The last link of a robot finger, 120 a year, turns 90° each way on the link before it. Its joint axis is the origin: y lies along the axis, z toward the tip, and x toward the object.

The link before ends in a Ø35 eye. It needs a gap from y = −17.5, where its drive's hub bears, to y = 17.5, which includes room for a flat lead. On the −y side the drive's hub takes six M2 screws on Ø9.4; on both sides a Ø3 pin, 6 mm long, locates the axis. An opposed finger passes at y = ±20, so stay inside that.

A touch pad on a 43 x 19 mm backing plate lies on a flat at x = 9, from z = 24 to 67. The pad runs on round the link's end, 1.5 mm thick and from x = 1 forward, and needs a flat there too. Its lead leaves the plate at z = 40 and goes back to the joint through a rubber bush, 12 mm long, that presses into a Ø5 hole. The finger must pick thin things off a table.

The drive gives 1.4 N m for good and 2.8 N m at peak.

Thin fork cheeks decide the material. Inside y = ±20 and round a 35 mm joint there is room for 2.5 mm each. I use 2 mm, so the fork is 39 mm wide, and I mill it from aluminium 7075-T6. The driven cheek carries the torque alone: at 23 mm width its section modulus is 2 × 23² / 6 = 176 mm³, and 2.8 N m give 16 MPa.

The slot ends 18.5 mm from the axis, 1 mm clear of the eye. The pins press into Ø2.98 holes, and the M2 heads are countersunk so that the side stays smooth.

Beyond the fork the body narrows to 24 mm, enough for the pad's plate. Its back slopes toward the front, so the tip narrows to 11 mm at its end. That is too thick to reach under flat things; opposed fingers pinch them by their edges instead, with the pads that run round their ends down to the table.

A pocket 14 x 24 mm under the plate gives the lead room to turn, and a Ø5 hole leads from it to the fork. About 2 mm of back wall remains at the pocket's upper end.

The part in build123d (millimetres):

```python
"""Finger tip link."""

import math
from dataclasses import dataclass
from build123d import *

CLEARANCE = {2: 2.4, 2.5: 2.9, 3: 3.4, 4: 4.5, 5: 5.5, 6: 6.6, 12: 13.5}
SUNK_HEAD = 2.24  # ISO 10642 head, in thread diameters
SLIP = 0.04
PRESS = 0.02
DOWN = (0, 0, -1)
FRONT = (0, -1, 0)
BEARING_WIDTH = 4
TIP_LINK = 68.5
EYE = 35
CHEEK = 23
FORK_GAP = 35
FORK_WIDTH = 39
CROTCH = 18.5


@dataclass(frozen=True)
class FingerDrive:
    """The drive of every finger joint, along z across its fork from the motor's side"""
    name: str = "Finger"
    stator: float = 25
    stator_length: float = 10
    end_turn: float = 3
    turns: float = 22.6
    yoke: float = 2.8
    magnet: float = 14
    shaft: float = 3
    flat: float = 1.2
    bearing: float = 7
    bearing_width: float = 3
    spline: float = 30
    spline_width: float = 4.5
    cup: float = 20.4
    cup_length: float = 14
    cup_pilot: float = 6
    boss: float = 12.3
    boss_length: float = 3.2
    gear_circle: float = 25.5
    gear_screw: float = 2
    gear_angles: tuple = (30, 120, 210, 300)
    out_circle: float = 9.4
    out_screw: float = 2
    out_angles: range = range(0, 360, 60)
    race: float = 25
    roller: float = 32
    z_lid: float = 1.2  # the cover's outer face
    z_seat: float = 4  # and the eye's face under it
    z_stator: float = 5.5
    z_gear: float = 19.5
    gear_size: int = 8
    ratio: int = 100
    motor_torque: float = 0.032
    speed: float = 210
    grams: tuple = (12, 4, 24)  # stator, magnets, gear set

    hub_seat = property(lambda s: s.shaft)
    roller_seat = property(lambda s: s.roller + SLIP)  # the thin ring is bonded in
    z_rear = property(lambda s: s.z_seat + 1)
    z_core = property(lambda s: s.z_stator + s.stator_length - s.end_turn)
    z_wall = property(lambda s: s.z_stator + s.stator_length + 0.5)
    z_washer = property(lambda s: s.z_gear - 0.3)
    z_cam = property(lambda s: s.z_gear + s.spline_width)
    z_roller = property(lambda s: s.z_gear + s.cup_length)
    z_face = property(lambda s: FORK_GAP - s.z_lid)
    z_race = property(lambda s: s.z_face - BEARING_WIDTH)


FINGER = FingerDrive()
PIVOT = 3
FINGER_DUCT = 5
TIP_FORK, TIP_WIDTH, TIP_FACE, TIP_NOSE, TIP_PAD, TIP_POCKET_FLOOR = 23, 24, 9, 3, (24, TIP_LINK - 1.5, 19), -6


def polar(diameter, angle):
    return diameter / 2 * math.cos(math.radians(angle)), diameter / 2 * math.sin(math.radians(angle))


def ring_y(diameter, angles, y):
    """Points on a bolt circle about y, counted from z toward x."""
    return [(x, y, z) for z, x in (polar(diameter, a) for a in angles)]


def rod(points, way, diameter, depth, mode=Mode.ADD):
    """Cylinders that begin at the points and run against `way`."""
    with Locations(*[Plane(p, z_dir=way) for p in points]):
        Cylinder(diameter / 2, depth, align=(Align.CENTER, Align.CENTER, Align.MAX), mode=mode)


def drill(points, way, diameter, depth):
    """Holes whose mouths lie at the points and face `way`."""
    rod(points, way, diameter, depth, Mode.SUBTRACT)


def countersink(points, way, size, depth):
    drill(points, way, CLEARANCE[size], depth)
    with Locations(*[Plane(p, z_dir=way) for p in points]):
        Cone(0, SUNK_HEAD * size / 2, SUNK_HEAD * size / 2, align=(Align.CENTER, Align.CENTER, Align.MAX), mode=Mode.SUBTRACT)


def block(x, y, z, mode=Mode.ADD):
    """A box between the limits given for each axis."""
    with Locations((sum(x) / 2, sum(y) / 2, sum(z) / 2)):
        Box(abs(x[1] - x[0]), abs(y[1] - y[0]), abs(z[1] - z[0]), mode=mode)


def both(half):
    return -half, half


def near(shapes, *points):
    """The vertices or edges whose centres lie nearest to the points."""
    return [min(shapes, key=lambda s: (s.center() - Vector(p)).length) for p in points]


def side_plane(y):
    """A sketch plane across y with x to the right and z upward; extruding goes toward -y."""
    return Plane.XZ.offset(-y)


def fork(way):
    """The slot and the holes by which a fork straddles an eye; its body lies up (1) or down (-1) from the axis."""
    outside = (0, -FORK_WIDTH / 2, 0)
    block(both(EYE), both(FORK_GAP / 2), (-way * EYE, way * CROTCH), Mode.SUBTRACT)
    drill([outside], FRONT, PIVOT - PRESS, FORK_WIDTH)
    countersink(ring_y(FINGER.out_circle, FINGER.out_angles, -FORK_WIDTH / 2), FRONT, FINGER.out_screw, FORK_WIDTH / 2)


hub, end = CHEEK / 2, TIP_PAD[1]
with BuildPart() as link:
    with BuildSketch(side_plane(FORK_WIDTH / 2)) as side:
        Circle(hub)
        Polygon((hub, 0), (hub, 10), (TIP_FACE, TIP_FORK - 2), (TIP_FACE, end), (-2, end), (-hub + 1.5, 45), (-hub, TIP_FORK), (-hub, 0), align=None)
        fillet(near(side.vertices(), (TIP_FACE, TIP_FORK - 2), (-hub + 1.5, 45)), 7)
        fillet(near(side.vertices(), (-2, end)), TIP_NOSE)
    extrude(amount=FORK_WIDTH)
    for y in both(1):
        block(both(hub), (y * TIP_WIDTH / 2, y * FORK_WIDTH), (TIP_FORK, TIP_LINK), Mode.SUBTRACT)
    fork(1)
    with BuildSketch(Plane.YZ.offset(TIP_FACE)):  # room for the pad's lead
        with Locations((0, (TIP_PAD[0] + end) / 2 - 7)):
            RectangleRounded(TIP_PAD[2] - 5, end - TIP_PAD[0] - 19, 4.5)
    extrude(amount=TIP_POCKET_FLOOR - TIP_FACE, mode=Mode.SUBTRACT)
    drill([(0, 0, CROTCH)], DOWN, FINGER_DUCT, TIP_PAD[0] + 8 - CROTCH)

result = link.part
```
